Liquid that leaks from shelving runs down the skirt of a lifting disc and the sleeve round it. At the front of the robot both hang over the main board. Catch the drips there and let them go beside the board's deck.

Origin on the lift axis, x forward, heights from the tops of two posts.
- Posts: M4, at x 330, y ±90 mm.
- Skirt: radius 276 to 287 mm, its foot at +3 mm.
- Sleeve: out to radius 291 mm, its foot at +1.4 mm. Disc and sleeve rise from there, and the disc turns.
- Deck to protect: x 240 to 386, y ±143 mm.
- A router stands between the posts, just ahead of the ring: x 301 to 371, y ±48 mm, with its top at −13 mm.
- Two motor leads, 9 mm thick, cross under the ring at x 271 mm, between y 70 and 120 mm on each side, with their tops at −4.6 mm.

The only loads are its own weight and a little water. Floor joints shake it. One per robot, 10,000 robots a year.

Drips fall from a ring, so the gutter is an arc under that ring. It runs 32° to each side, which brings its open ends to y ±144 mm or more, just past the deck.

The channel is 21.4 mm wide, from radius 273.3 to 294.7 mm, and takes in both skirt and sleeve. Its floor is level with the post tops, just under the sleeve's foot. The 6 mm walls rise on both sides of the hanging edges, so a drop that runs along them still lands inside.

Two ears, 28 mm wide, reach out to the posts. With the load so small, 2.3 mm of ABS is enough, injection moulded in one piece with rounded inside corners.

The floor has no fall, because there is too little height for one: the sleeve hangs 1.4 mm above it, and the motor leads lie only 2.3 mm below its underside. Water leaves only when it spreads to the ends, and a film stays behind.

The model, in OpenSCAD:

```openscad
// Gutter. It lies under skirt and sleeve where they pass over the main board, and leads what drips from them out at its open ends, beside the deck.

$fn = 96;

GUTTER_R = [271, 297];
GUTTER_T = 2.3;
GUTTER_H = 6;
GUTTER_FILLET = 2;
GUTTER_ARC = 32;
GUTTER_EAR_W = 28;
GUTTER_Y = 90;
SHIELD_X = 330;

GUTTER_SCREWS = [[SHIELD_X, GUTTER_Y], [SHIELD_X, -GUTTER_Y]];

inside = GUTTER_R[0];
outside = GUTTER_R[1];
t = GUTTER_T;
lean = 0.2;
eps = 0.01;

// Arc of radius r in the corner p, on the way from a to b
function fillet(a, p, b, r, steps = 16) =
    let (
        u = (a - p) / norm(a - p),
        v = (b - p) / norm(b - p),
        half = acos(u * v) / 2,
        centre = p + (u + v) / norm(u + v) * r / sin(half),
        from = p + u * r / tan(half) - centre,
        start = atan2(from[1], from[0]),
        sweep = (cross(u, v) < 0 ? 1 : -1) * (180 - 2 * half)
    )
    [for (i = [0:steps]) centre + r * [cos(start + sweep * i / steps), sin(start + sweep * i / steps)]];

// Polygon of corners [x, y, fillet radius]
module filleted_polygon(corners) {
    n = len(corners);
    p = [for (c = corners) [c[0], c[1]]];
    polygon([
        for (i = [0:n - 1])
            each corners[i][2] == 0 ? [p[i]] : fillet(p[(i + n - 1) % n], p[i], p[(i + 1) % n], corners[i][2])
    ]);
}

module revolve() {
    rotate([0, 0, -GUTTER_ARC])
        rotate_extrude(angle = 2 * GUTTER_ARC, $fn = 720)
            children();
}

module trough() {
    revolve()
        filleted_polygon([
            [inside, 0, 0],
            [inside + t / 2, -t, 2 * GUTTER_FILLET],
            [outside - t / 2, -t, 2 * GUTTER_FILLET],
            [outside, 0, 0],
            [outside - lean, GUTTER_H, 0],
            [outside - t + lean, GUTTER_H, 0],
            [outside - t, 0, GUTTER_FILLET],
            [inside + t, 0, GUTTER_FILLET],
            [inside + t - lean, GUTTER_H, 0],
            [inside + lean, GUTTER_H, 0]
        ]);
}

// Plate around the trough, with a fillet up its leaning outer wall
module ear_plate() {
    reach = norm(GUTTER_SCREWS[0]) + GUTTER_EAR_W;
    revolve()
        difference() {
            filleted_polygon([
                [outside - t / 2, 0, 0],
                [reach, 0, 0],
                [reach, t, 0],
                [outside - lean * t / GUTTER_H - eps, t, GUTTER_FILLET],
                [outside - lean - eps, GUTTER_H, 0],
                [outside - t / 2, GUTTER_H, 0]
            ]);
            // The fillet ends inside the wall
            translate([outside - t, t + GUTTER_FILLET])
                square([2 * t, GUTTER_H]);
        }
}

module ear_outlines() {
    difference() {
        for (screw = GUTTER_SCREWS)
            rotate(atan2(screw[1], screw[0]))
                hull()
                    for (r = [inside, norm(screw)])
                        translate([r, 0])
                            circle(d = GUTTER_EAR_W);
        for (screw = GUTTER_SCREWS)
            translate(screw)
                circle(2.4);
    }
}

union() {
    intersection() {
        ear_plate();
        translate([0, 0, -1])
            linear_extrude(GUTTER_H + 2)
                ear_outlines();
    }
    trough();
}
```
